On a 52 V test aircraft, eight battery packs feed eight motor controllers through two common conductors, one for each pole. Design that conductor.

It has eight connection points in a row, each taking two terminals under one M8 bolt from above. At the middle four the terminals are cable lugs, 18 mm wide and 3 mm thick, under a bolt 16 mm long. At the outer four they may be fuses with blades 4.8 mm thick and bodies 25.4 mm in diameter, under a bolt 20 mm long. A fuse's body begins 12.5 mm from the bolt's axis and hangs lower than its blades.

Both ends rest 6 mm deep in insulating holders that are shaped to suit, with 240 mm between the bottoms of their recesses. An M5 screw comes through each holder on the conductor's axis and reaches 7 mm past the recess's bottom.

From the middle toward each end flow 760 A for two minutes, and up to 1320 A briefly. No bolt may come out underneath. Four a year.

Every connection is a thread in the conductor itself, so I choose free-cutting C360 brass over copper: it taps cleanly, and two minutes of current allow its higher resistance. It is flat bar, 20 x 12 mm, sawn to 240 mm and drilled in a jig. The recesses leave no play, so the length may be up to 0.3 mm short but never over. The 20 mm width leaves 2.5 mm to the fuse bodies that hang beside the bar.

Between the holes the section is 240 mm², so 760 A makes 3.2 A/mm². Taking in all the heat, the bar warms by roughly 25 K in two minutes. At 1320 A it warms by about 0.6 K each second, which is little in a brief peak.

The 12 mm thickness comes from the bolts. A 16 mm bolt through two lugs reaches 10 mm in; a 20 mm bolt through two blades reaches 10.4 mm. Both get a full thread and stay inside.

The eight M8 holes are 28 mm apart, which leaves 2.6 mm between fuse bodies. The outer holes lie 22 mm from the ends, clear of the holders. Each end is tapped M5, 10 mm deep.

The part in CadQuery (millimetres):

```python
"""Bus bar."""

import cadquery as cq

BUS = (20, 240, 12)
BUS_PITCH = 28
BUS_WAYS = 8
BUS_END_TAP = 10

BUS_STATIONS = [(k - (BUS_WAYS - 1) / 2) * BUS_PITCH for k in range(BUS_WAYS)]

part = (
    cq.Workplane("XY")
    .box(*BUS)
    .faces(">Z")
    .workplane(origin=(0, 0, 0))
    .pushPoints([(0, y) for y in BUS_STATIONS])
    .hole(2 * 4)  # M8, for the lugs and fuses
)
for end in ("<Y", ">Y"):
    part = (
        part.faces(end)
        .workplane(origin=(0, 0, 0))
        .cboreHole(2 * 2.1, 2 * 2.5, BUS_END_TAP, BUS_END_TAP + 3)  # M5
    )

result = part
```
